- The common earth point of a motor control cabinet.
- It rests on two brass posts with M6 threads, 110 mm apart on a level line, 20 mm off the mounting plate. Datum: midway between them.
- To be connected from the front: two site cables with 16 mm² lugs for M8 (palm 14 mm wide, washer 18 mm), and three works leads of up to 16 mm² with M5 ring lugs (washer 11 mm).
- The site cables come from the right, the works leads go to the left half.
- A guard stands 70 mm to the right of the datum; the plate ends 90 mm to the left.
- It carries current only in an earth fault, until a breaker clears it.
- Fitters must be able to loosen one lead without disturbing another.
- 600 a year, indoors.

Every lead gets a place of its own, so one can be undone alone. That makes seven holes in a row, and the bar can be a plain length of drawn copper flat, 20 x 3 mm, sawn, drilled and tinned. No bend is needed, as both posts are equally high.

It is 130 mm long: 10 mm past the middle of each post hole, and 5 mm short of the guard. Two 8 mm holes for pressed-in M8 studs sit 8 and 30 mm to the right of the middle. Their 22 mm pitch leaves 4 mm between the 18 mm washers. Three 6.4 mm holes for M5 clinch nuts follow on the left at 13 mm, with 2 mm between washers. Studs and nuts are fixed in the bar, so all work is done from the front.

At the 8 mm holes 12 x 3 = 36 mm² of copper is left, more than twice the section of the largest lead.

The model, in OpenSCAD:

```openscad
// Earth bar.

$fn = 96;

BAR_T = 3;
BAR_W = 20;
EARTH_BAR_L = 130;
EARTH_BAR_POSTS = [-55, 55];
EARTH_BAR_STUDS = [8, 30];
EARTH_BAR_TAPS = [-38, -25, -12];
CLEAR_M6 = 6.6;
CLINCH_M5 = 6.4;  // shank
CABLE_STUD_D = 8;

eps = 0.1;

// A flat bar of 20 x 3 along y; holes are [y, diameter].
module copper_bar(length, holes) {
    difference() {
        translate([-BAR_W / 2, -length / 2, 0])
            cube([BAR_W, length, BAR_T]);
        for (hole = holes)
            translate([0, hole[0], -eps])
                cylinder(d = hole[1], h = BAR_T + 2 * eps);
    }
}

holes = [
    for (y = EARTH_BAR_POSTS) [y, CLEAR_M6],
    for (y = EARTH_BAR_STUDS) [y, CABLE_STUD_D],
    for (y = EARTH_BAR_TAPS) [y, CLINCH_M5]
];

copper_bar(EARTH_BAR_L, holes);
```
